An inductive switch, M8 × 1 and 50 mm long, must stand upright beside a gripper and look down on a screw head that travels with the jaw. The holder sits on the gripper's vertical side wall, which has two M4 threads at one height, 16 and 25 mm along the wall from the switch's nominal axis. That axis lies 8 mm out from the wall. For different workpieces the switch has to shift up to 6.4 mm each way along the wall, and be fixed again with a key from outside. Along the wall a second switch stands 52 mm away in a holder of the same shape, which stays put. The only load is the pull of a cable; coolant drips on it. 100 a year.

Setting is the real task here, so the holder itself slides on its two screws. Both share one slot. They stand 9 mm apart, and with 6.5 mm of travel each way the slot measures 22 mm between its end centres, enough for the 6.4 mm asked.

The slot is stepped: 4.5 mm wide for the M4 shanks and 7.5 mm wide to a depth of 4.5 mm, which sinks the heads while they slide along. The switch screws into an M8 × 1 thread through the full 12 mm of height, so its sensing gap is set by turning it.

All this fits a block of 16 × 45 × 12 mm. At a pitch of 52 mm that leaves 7 mm to the next holder, just enough for the shift. It is milled from 6061 and anodised against the coolant.

The part in CadQuery (millimetres):

```python
"""Switch holder."""

import cadquery as cq

M4_CLEAR = 4.5
M4_SINK_WIDTH = 7.5
M4_SINK = 4.5
BODY_W = 140
SWITCH_X = 78
SWITCH_HOLDER = (16, 45, 12)
SWITCH_END = 7.5
SWITCH_SCREW_YS = (-16, -25)
SWITCH_SETTING = 6.5  # each way in its slot, for different workpieces
SWITCH_HOLDER_TAP = 8

SWITCH_SLOT = (max(SWITCH_SCREW_YS) + SWITCH_SETTING, min(SWITCH_SCREW_YS) - SWITCH_SETTING)


def make_switch_holder():
    """Slides along the wall until its switch stands over the screw head on the jaw."""
    length, width, height = SWITCH_HOLDER
    travel = SWITCH_SLOT[0] - SWITCH_SLOT[1]
    slot_plane = cq.Workplane("YZ", origin=(length, sum(SWITCH_SLOT) / 2, 0))
    tap_plane = cq.Workplane("XY", origin=(SWITCH_X - BODY_W / 2, 0, height / 2))

    return (
        cq.Workplane("XY", origin=(0, SWITCH_END - width / 2, 0))
        .box(length, width, height, centered=(False, True, True))
        .copyWorkplane(slot_plane)
        .slot2D(travel + M4_SINK_WIDTH, M4_SINK_WIDTH)
        .cutBlind(-M4_SINK)
        .copyWorkplane(slot_plane)
        .slot2D(travel + M4_CLEAR, M4_CLEAR)
        .cutBlind(-length)
        .copyWorkplane(tap_plane)
        .hole(SWITCH_HOLDER_TAP)
    )


result = make_switch_holder()
```
